An air-worked right-angle vacuum valve needs its middle body, 2,000 a year, joining a seat ring below, a drive flange above and a side tube, all of 304 stainless, around a 32 mm poppet and bellows, the latter bowing up to 1.2 mm. Heights run up the poppet's axis from the seat ring's joint face, which is 38.1 mm across with a 34.7 mm pilot 0.5 mm high: the side tube, 28 mm outside and 25 mm inside, has its axis at 17 mm and its square end 21.5 mm out from the poppet's axis, and the flange's 38.3 mm socket, 1 mm deep, has its floor at 35 mm around a 34.8 mm opening. It must hold 1e-8 mbar with a helium leak below 1e-9 mbar l/s, survive 5 bar absolute and a 150 °C bake, and suit a shop that cannot pull a branch from a tube wall.

The difficult joint is the side one. A tube cut to fit a round wall leaves a seam that curves in two directions, so the body carries its own short collar out to the tube's square end, and that seam is a plain circle.

With no way to pull the collar, I mill it in one with the body from 304 hollow bar. 304 welds to its neighbours without filler and stands the bake. Polishing, then electropolishing after welding, leaves less surface to hold gas.

The 34.8 mm bore continues the flange's opening, takes the pilot and gives the bellows 1.4 mm a side to bow into. Outside, 38.1 mm matches the seat ring and enters the socket. The 1.65 mm wall sees 0.4 × 34.8 / (2 × 1.65) = 4 MPa at 5 bar absolute, away from the side opening.

The collar matches the tube at 28 by 25 mm, so equal edges melt together. Above and below, it stands only 2.45 mm proud, which just holds the ball cutter's 2.4 mm blend.

CAD program (CadQuery, mm):

```python
"""Shell."""

import cadquery as cq

LEG = 50
TUBE_D, TUBE_BORE = 28, 25
SOCKET_H = 1
SHELL_D, SHELL_BORE = 38.1, 34.8
SEAT_Z = 31
SEAT_LIP = 2
COLLAR_REACH, BLEND_R = 21.5, 2.4
BONNET_Z = 70
NECK_H = 3
SHELL_Z = SEAT_Z + SEAT_LIP
NECK_Z = BONNET_Z - NECK_H
SHELL_L = NECK_Z + SOCKET_H - SHELL_Z
COLLAR_Z = LEG - SHELL_Z


def rod(d, h):
    return cq.Workplane("XY").circle(d / 2).extrude(h)


def branch(d):
    return (
        cq.Workplane("XZ", origin=(0, 0, COLLAR_Z))
        .circle(d / 2)
        .extrude(COLLAR_REACH)
    )


# The collar is milled from hollow bar and not pulled, so it has no blend inside
result = (
    rod(SHELL_D, SHELL_L)
    .rotate((0, 0, 0), (0, 0, 1), 90)
    .union(branch(TUBE_D))
    .edges("%BSPLINE")
    .fillet(BLEND_R)
    .cut(rod(SHELL_BORE, SHELL_L))
    .cut(branch(TUBE_BORE))
)
```
